A robot carries a gripper on a welded arm, and this flange is the arm's end at the robot. The robot's face is 220 mm across, with a 40 mm spigot and twelve places at 30 degree steps on a 152.4 mm circle. Nine take M10 bolts entered from the arm's side; the place at 90 degrees has the robot's 12 mm dowel, and those at 60 and 120 degrees take M12 screws from the robot's side. The arm is a steel tube 70 mm square, mitred at 50 degrees, so it meets the other face as a 70 × 109 mm outline in the centre and leans over the dowel. Tool and work bend the joint with 549 N·m. It works indoors in dry dust; build 40 a year.

The flange must weld to a steel tube and repeat the robot's pattern, so it is a disc of S235, laser-cut from 12 mm plate with its nine bolt holes. These are 12 mm for M10 bolts, because the spigot and the dowel do the locating.

The 40 mm pilot, the 12 mm dowel hole and the two M12 threads need true positions. They are cut after welding, together with the robot's face, which brings the plate down to the 10 mm drawn. All go right through the plate, and the pilot and dowel hole have a 0.5 mm lead-in on the robot's side.

No bolt head can be reached under the leaning tube, which is why the threads are in the flange there. Over eleven screws, the worst one carries about 2 × 549 / (11 × 0.0762) = 1.3 kN. A diameter of 192 mm leaves 13.8 mm of plate outside the bolt holes and stays inside the robot's face.

The part in build123d (millimetres):

```python
"""Flange."""

import math
from build123d import *

LEAD = 0.5
FLANGE_D, FLANGE_T = 192, 10
FLANGE_PCD, FLANGE_HOLES, FLANGE_HOLE_D = 152.4, 12, 12
FLANGE_PILOT = 40  # H7 for the robot's spigot
FLANGE_DOWEL, FLANGE_TAPPED = [3], [2, 4]
FLANGE_BOLTS = [k for k in range(FLANGE_HOLES) if k not in FLANGE_DOWEL + FLANGE_TAPPED]
DOWN = (Align.CENTER, Align.CENTER, Align.MAX)
WAYS = {"+X": (1, 0, 0), "-X": (-1, 0, 0), "+Y": (0, 1, 0), "-Y": (0, -1, 0), "+Z": (0, 0, 1), "-Z": (0, 0, -1)}


def spots(way, level, points):
    """Points on a face that looks along way; each is given by its other two coordinates."""
    k = "XYZ".index(way[1])
    return [(*p[:k], level, *p[k:]) for p in points]


def on(way, level, points):
    """Places on that face, with z pointing out of it."""
    return [Plane(p, z_dir=WAYS[way]).location for p in spots(way, level, points)]


def drilled(d, depth, lead=0):
    Cylinder(d / 2, depth, align=DOWN, mode=Mode.SUBTRACT)
    if lead:
        Cone(d / 2, d / 2 + lead, lead, align=DOWN, mode=Mode.SUBTRACT)


def flange_places(holes):
    angles = [2 * math.pi * k / FLANGE_HOLES for k in holes]
    return [(FLANGE_PCD / 2 * math.cos(a), FLANGE_PCD / 2 * math.sin(a)) for a in angles]


def flange_outline():
    with BuildSketch() as outline:
        Circle(FLANGE_D / 2)
        with Locations(*flange_places(FLANGE_BOLTS)):
            Circle(FLANGE_HOLE_D / 2, mode=Mode.SUBTRACT)
    return outline.sketch


with BuildPart() as flange:
    extrude(flange_outline(), FLANGE_T)
    with Locations((0, 0, FLANGE_T)):
        drilled(FLANGE_PILOT, FLANGE_T, LEAD)
    with Locations(*on("+Z", FLANGE_T, flange_places(FLANGE_DOWEL))):
        drilled(FLANGE_HOLE_D, FLANGE_T, LEAD)
    with Locations(*on("+Z", FLANGE_T, flange_places(FLANGE_TAPPED))):
        drilled(FLANGE_HOLE_D, FLANGE_T)  # M12 through

result = flange.part
```
